In a servo's gear train this wheel takes 0.27 N·m from an 11-tooth, module 0.3 pinion, shifted +0.35, whose axis is 8.1 mm away, and passes it to a hardened 12-tooth, module 0.4 pinion fixed in its centre. That central pinion, also shifted +0.35, has its teeth turned down to 5.2 mm across where the wheel sits, over a length of 2.1 mm. On the side opposite the driver, a 6.4 mm shaft collar turns 10.0 mm from the wheel's axis; another gear lies 0.5 mm below the wheel's underside, and a fixed face 2.3 mm above it. The load reverses constantly, in grease, at about 200 rpm. The maker needs 30,000 a year.

At 8.1 mm centres and module 0.3 the pair has 54 teeth, so this wheel has 43. With a shift of –0.35 it is 13.3 mm across, which leaves 0.15 mm to the shaft collar.

The tooth load is 0.27/0.00645 = 42 N. On a 2.0 mm face with a form factor near 0.36 that makes about 190 MPa, reversing. Brass would tire at that level, so I use 42CrMo4 bar as supplied, at 30 HRC, which can still be broached and hobbed.

The pinion is held by its own teeth. The centre hole is broached to their turned-down shape, 0.02 mm tight on each flank and tip. The harder pinion shaves its seat as it goes in, and the torque passes through twelve keys. The wheel itself stays a plain disc with 0.1 mm broken edges.

The part in CadQuery (millimetres):

```python
"""Third wheel."""

import math
import cadquery as cq


class Gear:
    def __init__(self, module, teeth, shift, backlash):
        self.module = module
        self.teeth = teeth
        self.shift = shift
        self.backlash = backlash


PRESSURE_ANGLE, SHIFT = 20, 0.35
STAGES = [(0.3, 9, 45, 0.06), (0.3, 10, 44, 0.06), (0.3, 11, 43, 0.04), (0.4, 12, 38, 0.03)]
MOTOR_PINION, PINION_1, PINION_2, PINION_3 = [Gear(m, z, SHIFT, 0.01) for m, z, _, _ in STAGES]
WHEEL_1, WHEEL_2, WHEEL_3, OUTPUT_WHEEL = [Gear(m, z, -SHIFT, thinned) for m, _, z, thinned in STAGES]
FACE_3 = 2.0
BREAK = 0.1
KEY_PRESS = 0.02  # on each flank and tip of a pinion's hard stub teeth, which shave their seat in the wheel


def polar(radius, angle):
    return radius * math.cos(angle), radius * math.sin(angle)


def pitch_radius(gear):
    return gear.module * gear.teeth / 2


def tip_radius(gear):
    return pitch_radius(gear) + gear.module * (1 + gear.shift)


def root_radius(gear):
    return tip_radius(gear) - 2.25 * gear.module


def stub_radius(gear):
    return pitch_radius(gear) + gear.module / 2


def base_radius(gear):
    return pitch_radius(gear) * math.cos(math.radians(PRESSURE_ANGLE))


def half_tooth(gear, radius):
    """Half the angle that a tooth takes at this radius."""
    pressure, here = math.radians(PRESSURE_ANGLE), math.acos(min(base_radius(gear) / radius, 1))
    thick = math.pi / 2 + 2 * gear.shift * math.tan(pressure) - gear.backlash / gear.module
    return thick / gear.teeth + (math.tan(pressure) - pressure) - (math.tan(here) - here)


def tooth_gaps(gear, face):
    """What the hob takes out of a blank, leaving a tooth on +x."""
    low, high = max(base_radius(gear), root_radius(gear) + gear.module / 4), tip_radius(gear) + gear.module / 10
    flank = [polar(r, math.pi / gear.teeth - half_tooth(gear, r)) for r in (low, (low + high) / 2, high)]
    other = [(x, -y) for x, y in flank]
    gap = (
        cq.Workplane("XY")
        .moveTo(*flank[0])
        .threePointArc(flank[1], flank[2])
        .lineTo(high + gear.module, 0)
        .lineTo(*other[2])
        .threePointArc(other[1], other[0])
        .threePointArc((root_radius(gear), 0), flank[0])
        .close()
        .extrude(face)
        .val()
    )
    return (
        cq.Workplane("XY")
        .polarArray(0, 180 / gear.teeth, 360, gear.teeth)
        .eachpoint(lambda loc: gap.moved(loc))
    )


def keyed_hole(pinion):
    """Corners of the broached hole that grips a pinion's stub teeth."""
    radii = (base_radius(pinion) - pinion.module / 8, pitch_radius(pinion), stub_radius(pinion) - KEY_PRESS)
    flank = [(r, half_tooth(pinion, r) - KEY_PRESS / r) for r in radii]
    tooth = [(r, -half) for r, half in flank] + flank[::-1]
    return [polar(r, 2 * math.pi * k / pinion.teeth + half) for k in range(pinion.teeth) for r, half in tooth]


def rim(gear, face):
    """A wheel's rim as (radius, z), with broken edges."""
    tip = tip_radius(gear)
    return [(tip - BREAK, 0), (tip, BREAK), (tip, face - BREAK), (tip - BREAK, face)]


section = [(0, 0), *rim(WHEEL_3, FACE_3), (0, FACE_3)]

blank = cq.Workplane("XZ").polyline(section).close().revolve(360, (0, 0, 0), (0, 1, 0))
keyway = cq.Workplane("XY").polyline(keyed_hole(PINION_3)).close().extrude(FACE_3)

result = blank.cut(tooth_gaps(WHEEL_3, FACE_3)).cut(keyway)
```
